Structural core of a 50 g toy quadcopter; 200,000 a year. Millimetres from the floor under the rotor pattern's middle, nose to -y.

- Four motors, 7.0 diameter x 16, on vertical axes at (±42.5, 0) and (0, ±50), upper faces at z = 27.5. Two 0.65 leads run from each motor's lower end to the board, where they end in a plug 4.1 x 3.5 x 1.25.
- A cup holds each motor from below. Its two loops catch 5.1 from the axis at z = 26.2, through openings 2.45 wide.
- Circuit board 20 x 30, underside at z = 30.5. Its corners are cut out, 1.7 in x and 3.4 in y, to clear the cover's posts; notches 1.5 deep and 3 long at y = 0 let the side motors' leads up. Screws at (7.6, 5.2) and (-7.6, -5.2); 1.4 locating holes at (-7.6, 5.2) and (4.4, -6).
- Cover screws, 1.4 thick, at (±10.7, ±14). The cover rests there at z = 34 in front and 35 behind.
- Cell 20 x 37.6 x 7.5 and connector 3.6 x 6.2 x 14 underneath. One half of the connector comes down through the deck on two 1.6 leads, soldered to the board at (8.6, -7.7) and (8.6, -10.2). Their door meets the frame at z = 14.6, with a 1.2 hinge pin at y = -21.8, knurled to 1.4 over its last 3.5, and a 3.0 insert, 3 long and set in hot, at (-4.5, 23).
- Two 3 mm LEDs at (±17, 21.5), facing down.
- Peak load in a fall: 8.4 N down at each motor, 24 N down on the door.

Everything hangs on this part, so I make it one PP injection moulding, with no joints between the motors and the middle.

- **Arms:** channels 4 wide and 5 high, open below. Their 1.8 slot takes both leads side by side. Haunches about 6 long and 3 deep stiffen the roots. At the front haunch's end, 8.4 N x 24.2 mm over about 10 mm³ gives 20 MPa; PP yields near 30.
- **Motor caps:** 9.4 across. Six crush ribs, 6.8 across, grip the can, and a lip stops it at z = 27.5. Ramps on two sides catch the cup's loops.
- **Middle:** a deck 1 thick forms the roof of a 26 x 44 battery bay. A divider keeps cell and connector apart. The deck has four windows.
- **Posts:** the front pair is 1 shorter than the rear, so that the cover can be keyed.
- **Door insert:** its hole is 2.7 at the mouth and 2.64 at 3 deep, so the 3.0 insert sinks its knurl at least 0.15 into the plastic all round. A hole of 3.0, with its draft 2.94 at 3 deep, would leave it next to nothing to grip, and in a fall the door's screw pulls on it with about 12 N.

The mould parts at the deck's top and steps down to the pin's axis at the hinge lugs. Its core forms bay, channels and motor bores from below, and two small slides form the hinge holes.

CAD program (CadQuery, mm):

```python
"""Cross frame."""

import math
import cadquery as cq

ROTOR_X, ROTOR_Y = 42.5, 50
ROTORS = [(ROTOR_Y, -90), (ROTOR_X, 0), (ROTOR_Y, 90), (ROTOR_X, 180)]  # reach and bearing: front, port, rear, starboard
COVER_WALL = 1
POST_X, POST_Y = 10.7, 14
HEAD_SEAT = 36
KEY_STEP = 1  # the front bosses are this much longer, and their posts shorter: turned round, the cover doesn't seat
DRAFT, WALL, LEAD_IN, INSIDE_R = 0.6, 1, 0.3, 0.3
SHUT_OFF = 3  # draft where one half of a mould slides shut on the other
ARM_W, ARM_Z, ARM_TOP, CHANNEL_W = 4, 20, 25, 1.8
CAP_D, CAP_TOP, CAP_R, CAP_HOLE_D = 9.4, 28.5, 1.2, 3
SEAT_PLAY, RIB_CRUSH, RIB_W, RIB_COUNT = 0.1, 0.1, 0.5, 6  # motors and LEDs are gripped by crush ribs; on the radius
HAUNCH_L, HAUNCH_H = 6, 3  # under the arms' roots
LUG_W, LUG_OUT, LUG_TOP, LUG_LAND = 2, 5.5, 26, 0.5
TUB_W = 28
TUB_L = 46
TUB_Y = 3
TUB_R = 1.5
SEAM_Z, DECK_Z = 14.6, ARM_Z - WALL  # the tub's upper half belongs to the frame, its lower half is the door
BAY_W = TUB_W - 2 * WALL
TUB_FRONT, TUB_BACK = TUB_Y - TUB_L / 2, TUB_Y + TUB_L / 2
DIVIDER_T, DIVIDERS, SLOT_W = 0.9, [(TUB_FRONT + WALL / 2, -13), (1.4, 20.2)], 4.3  # the connector's slot beside the cell
SLOT_X = (BAY_W - SLOT_W) / 2
STOP_D, STOP_GAP, STOP_PLAY = 1.4, 2.4, 0.3  # ribs at the slot's ends, between which the leads pass
JAW_GAP, JAW_H, JAW_END, HATCH, HATCH_AT = 1.3, 4, -11.1, (6.8, 4), (9.4, -4.2)  # grip of the battery leads, and their socket's way in
ROOF_BACK, PLUG_WAY = 1.3, 4.8  # where a motor's leads rise, the arm is open so that their plug passes
DECK_WINDOWS = [(-5.7, -13.5, 4.6, 8), (5, -15, 3.6, 5), (5.4, 16, 4, 14), (-5.4, 13.5, 4, 9)]  # x, y, width, length
POST_D = 3.6
STAND_D, PEG_STAND_D, PEG_D, PEG_H = 3.4, 2.6, 1.2, 1.6
BOARD_SCREWS = [(7.6, 5.2), (-7.6, -5.2)]
BOARD_PEGS = [(-7.6, 5.2), (4.4, -6)]  # not opposite each other: the board goes on one way only
LAMP_X, LAMP_Y, LAMP_LUG_D, LAMP_LUG_H = 17, 21.5, 5, 2
MOTOR_D = 7
DOOR_PLAY = 0.2
PIN_D = 1.2
PIN_PLAY = 0.05
KNUCKLE_R = 1.6
EYE_LUG_W = 5
HINGE_Y = TUB_FRONT - DOOR_PLAY - KNUCKLE_R
EYE_LUG_X = (BAY_W - EYE_LUG_W) / 2  # lugs and knuckles make one barrel along the tub's front
LOCK_X = -4.5
LOCK_Y = TUB_BACK - 3
LOCK_D = 5.6
INSERT_D = 3
INSERT_SINK = 0.15  # the hot insert's knurl sinks this far into the wall of its hole; on the radius
CELL_L = 37.6
CELL_Y = TUB_FRONT + WALL + 0.4 + CELL_L / 2
PILOT_D = 1.1
PILOT_DEPTH = 6
BOARD_W = 20
BOARD_L = 30
BOARD_Z = 30.5
WIRE_D = 0.65
CELL_WIRE_D = 1.6
LEAD_RISE = [BOARD_L / 2 + WIRE_D, BOARD_W / 2 - WIRE_D] * 2  # from the middle, each motor's leads come up past the board's edge
BT2 = dict(pitch=2, w=6.2, h=3.6, half=7, pin=1, pin_l=4, key=1)  # BT2.0 battery connector; its housings' sizes are approximate
BT2_Y = CELL_Y + CELL_L / 2 - BT2["half"]
CELL_LEAD_X = 8.6
LED_D = 3
POSTS = [(sx * POST_X, sy * POST_Y) for sx in (1, -1) for sy in (-1, 1)]
POST_TOPS = [(x, y, HEAD_SEAT - COVER_WALL - (KEY_STEP if y < 0 else 0)) for x, y in POSTS]
LAMPS = [(LAMP_X, LAMP_Y), (-LAMP_X, LAMP_Y)]


def level(z, x=0.0, y=0.0):
    return cq.Workplane("XY", origin=(x, y, z))


def lean(height):
    """How far a drafted wall leans over a height."""
    return height * math.tan(math.radians(DRAFT))


def cone(bottom_r, top_r, height):
    return cq.Workplane(obj=cq.Solid.makeCone(bottom_r, top_r, height))


def turned(body, bearing):
    return body.rotate((0, 0, 0), (0, 0, 1), bearing)


def rotor_place(body, reach, bearing, z=0.0):
    """On the axis of a rotor, with x pointing away from the middle."""
    return turned(body.translate((reach, 0, z)), bearing)


def rounded(width, length, radius):
    return cq.Sketch().rect(width, length).vertices().fillet(radius)


def tub_outline(z, inset=0.0):
    return level(z, 0, TUB_Y).placeSketch(rounded(TUB_W - 2 * inset, TUB_L - 2 * inset, TUB_R - inset))


def along_arm(bearing, start, end, width, z):
    """A strip on the centre line of an arm, between two distances from the middle."""
    return level(z).transformed(rotate=(0, 0, bearing)).center((start + end) / 2, 0).rect(end - start, width)


def channel(bearing, start, end, z, mouth):
    """A channel along an arm, which widens by its draft from the height z to its mouth."""
    spread = lean(abs(mouth - z))
    strip = along_arm(bearing, start - spread, end + spread, CHANNEL_W + 2 * spread, mouth)
    return strip.extrude(z - mouth, taper=DRAFT)


def ribbed_seat(diameter, depth, run_in):
    """A seat for a round part, from its mouth up. Its wall clears the part; sharp ribs rise over run_in and grip it all along."""
    wide, tight = diameter / 2 + SEAT_PLAY, diameter / 2 - RIB_CRUSH
    half_lean = lean(depth / 2)

    def section(crest):
        back = crest + 2 * (wide - tight)
        return [(crest, 0), (back, -RIB_W), (back, RIB_W)]

    rib = (
        cq.Workplane("XY")
        .polyline(section(tight + 1.2 * half_lean)).close()
        .workplane(offset=depth)
        .polyline(section(tight - 1.2 * half_lean)).close()
        .loft(ruled=True)
    )
    seat = cone(wide + half_lean, wide - half_lean, depth)
    for i in range(RIB_COUNT):
        seat = seat.cut(turned(rib, i * 360 / RIB_COUNT))
    return seat.union(cone(wide + LEAD_IN / 2, tight - RIB_CRUSH, run_in))


def haunch(wall):
    """The deepening of an arm where it meets the tub's wall."""
    tip = wall + HAUNCH_L - 0.2
    ramp = (
        cq.Workplane("XZ")
        .polyline([(tip, ARM_Z), (tip - 2 * HAUNCH_L, ARM_Z - 2 * HAUNCH_H), (tip - 2 * HAUNCH_L, ARM_Z)])
        .close()
        .extrude(ARM_W, both=True)
    )
    return level(ARM_Z, wall).rect(2 * HAUNCH_L, ARM_W).extrude(-HAUNCH_H, taper=DRAFT).intersect(ramp)


def hinge_lugs(x, width, root):
    """Two lugs on the tub's front wall, round about the hinge pin, that run up or down to the height root."""
    plane = cq.Workplane("YZ", origin=(x, 0, 0))
    barrel = plane.moveTo(HINGE_Y, SEAM_Z).circle(KNUCKLE_R).extrude(width, both=True)
    web = (
        cq.Workplane("YZ", origin=(x, 0, 0))
        .polyline([
            (HINGE_Y - KNUCKLE_R, SEAM_Z),
            (TUB_FRONT + WALL / 2, SEAM_Z),
            (TUB_FRONT + WALL / 2, root),
            (TUB_FRONT - WALL, root),
        ])
        .close()
        .extrude(width, both=True)
    )
    flanks = (
        level(SEAM_Z, x, HINGE_Y)
        .rect(width, 6 * KNUCKLE_R)
        .extrude(ARM_Z - SEAM_Z + WALL, both=True, taper=DRAFT)
    )
    return barrel.union(web).intersect(flanks).mirror("YZ", union=True)


def hinge_bore(play):
    return cq.Workplane("YZ").moveTo(HINGE_Y, SEAM_Z).circle((PIN_D + play) / 2).extrude(TUB_W / 2, both=True)


def lug_wedge():
    """The ramps lie between two flanks that lean like the steel which forms them from below."""
    height = LUG_TOP - LUG_LAND - ARM_Z
    ramps = (
        level(ARM_Z)
        .rect(LUG_W + 2 * height * math.tan(math.radians(SHUT_OFF)), CAP_D + 0.1)
        .workplane(offset=height)
        .rect(LUG_W, 2 * LUG_OUT)
        .loft(ruled=True)
    )
    return ramps.union(level(LUG_TOP - LUG_LAND).rect(LUG_W, 2 * LUG_OUT).extrude(LUG_LAND))


def motor_cap():
    """The cap that takes a motor from below, with a ramp on each side for the cup's loops."""
    height = CAP_TOP - ARM_Z
    cap = cone(CAP_D / 2, CAP_D / 2 - lean(height), height).faces(">Z").edges().fillet(CAP_R)
    hole = level(CAP_TOP).circle(CAP_HOLE_D / 2).extrude(-2 * WALL)
    return cap.translate((0, 0, ARM_Z)).union(lug_wedge()).cut(hole)


def stud(diameter, height):
    """A drafted post with a chamfered top."""
    post = cone(diameter / 2, diameter / 2 - lean(height), height)
    return post.faces(">Z").edges().chamfer(LEAD_IN * 2 / 3)


def pilot(x, y, z):
    """A pilot hole with its lead-in for a thread-forming screw, from a face at z."""
    hole = cone(PILOT_D / 2, PILOT_D / 2 - lean(PILOT_DEPTH), PILOT_DEPTH)
    hole = hole.union(cone(PILOT_D / 2 + LEAD_IN, PILOT_D / 2 - LEAD_IN, 2 * LEAD_IN))
    return hole.rotate((0, 0, 0), (1, 0, 0), 180).translate((x, y, z))


# the upper half of the tub, with the lugs of the lamps
frame = tub_outline(ARM_Z).extrude(SEAM_Z - ARM_Z, taper=DRAFT)
lamp_bar_w = LAMP_LUG_D - 2 * LEAD_IN
frame = frame.union(level(ARM_Z, 0, LAMP_Y).slot2D(2 * LAMP_X + lamp_bar_w, lamp_bar_w).extrude(-LAMP_LUG_H))
frame = frame.union(level(ARM_Z).pushPoints(LAMPS).circle(LAMP_LUG_D / 2).extrude(-LAMP_LUG_H))

# four arms, which run right across the deck and cross in the middle
for (reach, bearing), wall in zip(ROTORS, (-TUB_FRONT, TUB_W / 2, TUB_BACK, TUB_W / 2)):
    arm = along_arm(bearing, -WALL, reach - MOTOR_D / 2 + WALL / 2, ARM_W, ARM_Z)
    frame = frame.union(arm.extrude(ARM_TOP - ARM_Z, taper=2 * DRAFT))
    frame = frame.union(turned(haunch(wall), bearing))
cap = motor_cap()
for reach, bearing in ROTORS:
    frame = frame.union(rotor_place(cap, reach, bearing))
frame = frame.cut(channel(0, -CHANNEL_W / 2, CHANNEL_W / 2, ARM_Z, ARM_TOP + 1))
for (_, bearing), rise in zip(ROTORS, LEAD_RISE):
    frame = frame.cut(channel(bearing, ARM_W / 2, rise + ROOF_BACK, ARM_Z, ARM_TOP + 1))

# the bay; in it the divider between cell and connector, the connector's end stops, and the boss of the door screw
bay_h = ARM_Z - SEAM_Z
bay = (
    tub_outline(DECK_Z - bay_h, WALL - lean(bay_h))
    .extrude(bay_h, taper=DRAFT)
    .faces(">Z").edges().fillet(INSIDE_R)
)
frame = frame.cut(bay)
for start, end in DIVIDERS:
    divider = level(DECK_Z, SLOT_X - (SLOT_W + DIVIDER_T) / 2, (start + end) / 2).rect(DIVIDER_T, end - start)
    frame = frame.union(divider.extrude(SEAM_Z - DECK_Z, taper=DRAFT))
lock_boss = (
    level(DECK_Z)
    .moveTo(LOCK_X - LOCK_D / 2, TUB_BACK - WALL / 2)
    .lineTo(LOCK_X - LOCK_D / 2, LOCK_Y)
    .threePointArc((LOCK_X, LOCK_Y - LOCK_D / 2), (LOCK_X + LOCK_D / 2, LOCK_Y))
    .lineTo(LOCK_X + LOCK_D / 2, TUB_BACK - WALL / 2)
    .close()
    .extrude(SEAM_Z - DECK_Z, taper=DRAFT)
)
frame = frame.union(lock_boss)
stop = stud(STOP_D, DECK_Z - SEAM_Z - LEAD_IN).rotate((0, 0, 0), (1, 0, 0), 180)
for sx in (-1, 1):
    for sy in (-1, 1):
        x = SLOT_X + sx * (STOP_GAP + STOP_D) / 2
        y = BT2_Y + sy * (BT2["half"] + STOP_PLAY + STOP_D / 2)
        frame = frame.union(stop.translate((x, y, DECK_Z)))
insert_r = INSERT_D / 2 - INSERT_SINK
insert_h = DECK_Z - SEAM_Z
frame = frame.cut(cone(insert_r, insert_r - lean(insert_h), insert_h).translate((LOCK_X, LOCK_Y, SEAM_Z)))
frame = frame.union(hinge_lugs(EYE_LUG_X, EYE_LUG_W, ARM_Z))
frame = frame.cut(hinge_bore(PIN_PLAY))

# The channels under the arms; each runs on as a slot through the tub's wall and deck, so that the leads are laid in.
for (reach, bearing), rise in zip(ROTORS, LEAD_RISE):
    roof = rise + ROOF_BACK
    for z, start, end in ((ARM_TOP - WALL, roof, reach - CAP_D / 2), (ARM_Z, roof - PLUG_WAY, roof + WALL)):
        frame = frame.cut(channel(bearing, start, end, z, SEAM_Z - WALL))
motor_bore = ribbed_seat(MOTOR_D, CAP_TOP - WALL - ARM_Z, 2)
for reach, bearing in ROTORS:
    frame = frame.cut(rotor_place(motor_bore, reach, bearing, ARM_Z))

# the battery socket goes down through the hatch, and its leads are pushed forward between two jaws
hatch_edge = HATCH_AT[1] - HATCH[1] / 2
jaw_l = hatch_edge - JAW_END + WALL
jaws = level(ARM_Z, CELL_LEAD_X, hatch_edge - jaw_l / 2).placeSketch(rounded(JAW_GAP + 2 * WALL, jaw_l, LEAD_IN))
frame = frame.union(jaws.extrude(JAW_H, taper=DRAFT))
lead_start = JAW_END + JAW_GAP / 2
lead_l, lead_y = hatch_edge - lead_start, (hatch_edge + lead_start) / 2
gap_top = JAW_GAP + 2 * lean(JAW_H)
frame = frame.cut(
    level(ARM_Z + JAW_H, CELL_LEAD_X, lead_y).slot2D(lead_l + gap_top, gap_top, 90).extrude(-JAW_H, taper=DRAFT)
)
lead_w = CELL_WIRE_D + DOOR_PLAY
frame = frame.cut(level(ARM_Z, CELL_LEAD_X, lead_y).slot2D(lead_l + lead_w, lead_w, 90).extrude(-WALL - INSIDE_R))
for x, y, width, length in [(*HATCH_AT, *HATCH), *DECK_WINDOWS]:
    frame = frame.cut(level(ARM_Z, x, y).placeSketch(rounded(width, length, WALL / 2)).extrude(-WALL - INSIDE_R))

# posts for the cover, stands and pegs for the board
for x, y, top in POST_TOPS:
    frame = frame.union(stud(POST_D, top - ARM_Z).translate((x, y, ARM_Z))).cut(pilot(x, y, top))
for places, diameter in ((BOARD_SCREWS, STAND_D), (BOARD_PEGS, PEG_STAND_D)):
    for x, y in places:
        frame = frame.union(stud(diameter, BOARD_Z - ARM_Z).translate((x, y, ARM_Z)))
for x, y in BOARD_PEGS:
    frame = frame.union(stud(PEG_D, PEG_H).translate((x, y, BOARD_Z)))
for x, y in BOARD_SCREWS:
    frame = frame.cut(pilot(x, y, BOARD_Z))
lamp_seat = ribbed_seat(LED_D, LAMP_LUG_H, 0.6).rotate((0, 0, 0), (1, 0, 0), 180)
for x, y in LAMPS:
    frame = frame.cut(lamp_seat.translate((x, y, ARM_Z)))

result = frame
```
